A printer with an unheated bed needs the plate that its self-adhesive print film is stuck to. The film is 159 x 229 mm, and its corners are cut off at 45°, 14 mm along each side, to leave the screw heads free. From the plate's centre, the nozzle reaches x from -66 to 58.5 mm and y from -65 to 89 mm, barely above the film, and four M3 levelling screws at (±75, ±110) pull the plate down on springs of 21 N each. It moves back and forth at 70 mm/s with prints of up to 2 kg, pupils lift prints off it by hand, and the yearly number is 3,000.

Flatness and low mass matter here, since the plate is shaken with every stroke. I take 5052-H32 aluminium sheet, 160 x 230 x 2.5 mm, which weighs about 250 g; steel of that thickness would weigh nearly three times as much.

The size leaves half a millimetre round the film and 1.6 mm of metal outside each screw head. The screws are countersunk from above: a 6.7 mm cone, 1.6 mm deep, leaves 0.9 mm of straight hole below it. Nothing stands proud, and all four lie outside the nozzle's reach.

A 2 kg print weighs 20 N, less than a single spring's 21 N, so the plate stays where the screws have set it. It does bend between them. Taken as beams 220 and 150 mm long, it sags 0.3 to 0.4 mm under 20 N at its middle. I accept that, because a usual print weighs a twentieth as much and thicker sheet would add moving mass.

The outline is laser-cut with 5 mm corners, the countersinks are drilled in a jig, and tumbling makes the edges safe for hands.

CAD program (CadQuery, mm):

```python
"""Bed plate."""

import cadquery as cq

M3 = 3
SINK_HOLE, SINK = 3.6, 2.24 * M3  # countersink for ISO 10642 M3
BED_W = 160
BED_L = 230
BED_T = 2.5
BED_SCREWS = (150, 220)

plate = (
    cq.Workplane("XY")
    .box(BED_W, BED_L, BED_T, centered=(True, True, False))
    .edges("|Z")
    .fillet(5)
    .faces(">Z")
    .workplane(origin=(0, 0, BED_T))
    .rarray(*BED_SCREWS, 2, 2)
    .cskHole(SINK_HOLE, SINK, 90)
)

result = plate
```
